A gearmotor turns a mask table through a pinion. This part holds the motor upright on the floor beside the table.

Datum: floor, motor shaft axis.

- Motor: 60 mm square, 160 mm long behind its face, 1.8 kg. The face has a 40 mm pilot and four M5 threads on radius 35 mm, on the diagonals. The shaft is 46 mm long.
- Pinion: its boss begins 101 mm above the floor, and its teeth run from 115 to 142 mm.
- The shaft must reach at least 135 mm above the floor.
- Floor: a 90 mm opening, and four M6 threads on radius 61 mm.
- The bearing post's foot comes within 80 mm of the axis.
- The distance to the table's gear must be adjustable by a few tenths of a millimetre.
- Load: about 120 N sideways at the teeth.
- One is needed each year.

The motor is longer than the space above the floor, so it hangs from the top of the stand and passes down through the opening. A round stand encloses it and is equally stiff to all sides.

I turn it from thick 6061-T6 tube. The 90 mm bore matches the floor opening and clears the motor's corners. The wall is 6 mm. 120 N at about 129 mm gives 15 N m, or 0.4 MPa at the foot, so the gears stay at their distance.

The stand is 100 mm high, 1 mm below the pinion's boss. Its top is 8 mm thick, which puts the motor's face at 92 mm and the end of the shaft at 138 mm. A 40.1 mm hole takes the pilot.

The foot reaches radius 69 mm, 11 mm short of the neighbouring post. Its 6.6 mm holes let the stand slide 0.3 mm either way on its M6 screws, to set the backlash before they are tightened.

The part in build123d (millimetres):

```python
"""Mask motor stand."""

import math
from build123d import *

CLEAR = {2.5: 2.9, 3: 3.4, 4: 4.5, 5: 5.5, 6: 6.6, 8: 9, 10: 11, 12: 13.5, 16: 17.5, 20: 22}
LOW = (Align.CENTER, Align.CENTER, Align.MIN)
CUT = Mode.SUBTRACT


def polar(r, angle, at=(0, 0)):
    return (at[0] + r * math.cos(math.radians(angle)), at[1] + r * math.sin(math.radians(angle)))


def circle(r, count, start=0, at=(0, 0)):
    return [polar(r, start + 360 * k / count, at) for k in range(count)]


def rod(spots, d, z0, z1, plane=Plane.XY, mode=Mode.ADD):
    with Locations(*[plane.location * Pos(x, y, z0) for x, y in spots]):
        Cylinder(d / 2, z1 - z0, align=LOW, mode=mode)


def bore(spots, d, z0, z1, plane=Plane.XY):
    rod(spots, d, z0, z1, plane, CUT)


def outline(points, plane=Plane.XY):
    """A closed sketch; a third number rounds that corner."""
    with BuildSketch(plane) as sketch:
        flat = [p[:2] for p in points]
        turn = sum(a[0] * b[1] - a[1] * b[0] for a, b in zip(flat, flat[1:] + flat[:1]))
        Polygon(*(flat if turn > 0 else flat[::-1]), align=None)
        for x, y, radius in (p for p in points if len(p) == 3):
            fillet(sketch.vertices().sort_by_distance((x, y, 0))[0], radius)
    return sketch.sketch


def section(points):
    """Half the section of a round piece, as (radius, z); a third number chamfers that corner."""
    corners = []
    for before, p, after in zip(points[-1:] + points[:-1], points, points[1:] + points[:1]):
        here = Vector(*p[:2])
        corners += [tuple(here + (Vector(*q[:2]) - here).normalized() * p[2])[:2] for q in (before, after)] if len(p) == 3 else [p]
    return outline(corners, Plane.XZ)


STAND_GAP, STAND_TOP, STAND_FOOT = 16, 8, 10
STAND_SCREWS = circle(61, 4)
GEARMOTOR_SCREWS = circle(35, 4, 45)


def stand(height, room, pilot, foot_screws, top_screws, thread, foot_hole=CLEAR[6]):
    r, foot = room / 2, math.hypot(*foot_screws[0]) + 8
    with BuildPart() as piece:
        revolve(section([(r, 0, 0.5), (foot, 0, 0.5), (foot, STAND_FOOT, 0.5), (r + 6, STAND_FOOT), (r + 6, height, 1), (pilot / 2 + 0.05, height), (pilot / 2 + 0.05, height - STAND_TOP), (r, height - STAND_TOP)]), Axis.Z)
        bore(foot_screws, foot_hole, 0, STAND_FOOT)
        bore(top_screws, CLEAR[thread], height - STAND_TOP, height)
    return piece.part


STAGE_H = 116
height = STAGE_H - STAND_GAP
foot_screws = STAND_SCREWS
foot_hole = CLEAR[6]

result = stand(height, 90, 40, foot_screws, GEARMOTOR_SCREWS, 5, foot_hole)
```
